- Leads a push-pull cable from its sheath into a drive housing, in line with the groove of a rotor inside.
- Datum: the rotor's axis for x, the wall behind the housing for z, and the housing's flat top face for y.
- Cable: 1.6 across, entering square to that face at x = -32.5, z = 28.4. The housing has a 3.5 mm bore there.
- Sheath: PTFE, 3.2 outside, bore 2; it pulls with up to 5.9 N.
- Housing: M3 threads at x = -22 and -12, z = 25, for thumbscrews 12 long with 8 mm heads.
- The housing's front is at z = 33; nothing may stand beyond it.
- The user takes the block off, with its cable, by hand.
- 300 a year, indoors, occasional drips.

Two things need different heights here. The thumbscrews want a thin foot, so that 6 mm of their 12 mm reaches into the housing. The sheath wants depth. So the block is a step: a 6 mm foot 31 mm long, with a 14 mm nose at the cable's end.

In the nose, an M3.5 thread 7 mm deep bites 0.15 mm into the sheath. That should hold about 35 N, to be tested, against 5.9 N. Beneath it, about 5 mm of 1.8 mm hole keeps the pushed cable straight as it enters the housing.

The nose is 9 mm wide, which leaves 2.75 mm of wall beside the thread and 2 mm to the nearest thumbscrew's head. The front is level with the housing at z = 33.

Acetal lets the cable slide dry. Outline, step and holes are milled from one side, and the piece is then faced to height.

The part in CadQuery (millimetres):

```python
"""Guide block."""

import cadquery as cq

PITCH = {3: 0.5, 3.5: 0.6, 4: 0.7, 5: 0.8}
CLEAR = {3: 3.4, 4: 4.5, 5: 5.5}
CABLE_HOLE = 1.8
SHEATH_M, SHEATH_SEAT = 3.5, 7  # the PTFE sheath, of bore 2, is screwed into a tapped seat at each end, whose crests sink 0.15 into it and hold about 35 N
ROTOR_R = 32.5
GROOVE_Z, GROOVE_W = 27.5, 1.85
STATOR_H = 33
FEED_X, FEED_Z0, FEED_T, FEED_NOSE_X, FEED_NOSE_H = (-37, -6), 18, 6, -28, 14
FEED_SCREWS, FEED_SCREW_Z = (-22, -12), 25
CABLE_Z = GROOVE_Z + GROOVE_W / 2


def tapped(body, points, m, depth):
    """Blind threads; the tap drill goes three pitches further."""
    return (
        body.pushPoints(points)
        .hole(m, depth)
        .pushPoints(points)
        .hole(m - PITCH[m], depth + 3 * PITCH[m])
    )


x0, x1 = FEED_X
block = (
    cq.Workplane("XY", origin=(0, 0, FEED_Z0))
    .polyline([(x0, 0), (x1, 0), (x1, FEED_T), (FEED_NOSE_X, FEED_T), (FEED_NOSE_X, FEED_NOSE_H), (x0, FEED_NOSE_H)])
    .close()
    .extrude(STATOR_H - FEED_Z0)
)
block = (
    block.copyWorkplane(cq.Workplane("XZ"))
    .pushPoints([(x, FEED_SCREW_Z) for x in FEED_SCREWS])
    .hole(CLEAR[3], FEED_T)
)
block = (
    block.copyWorkplane(cq.Workplane("ZX", origin=(0, FEED_NOSE_H, 0)))
    .pushPoints([(CABLE_Z, -ROTOR_R)])
    .hole(CABLE_HOLE, FEED_NOSE_H)
)
block = tapped(block, [(CABLE_Z, -ROTOR_R)], SHEATH_M, SHEATH_SEAT)

result = block
```
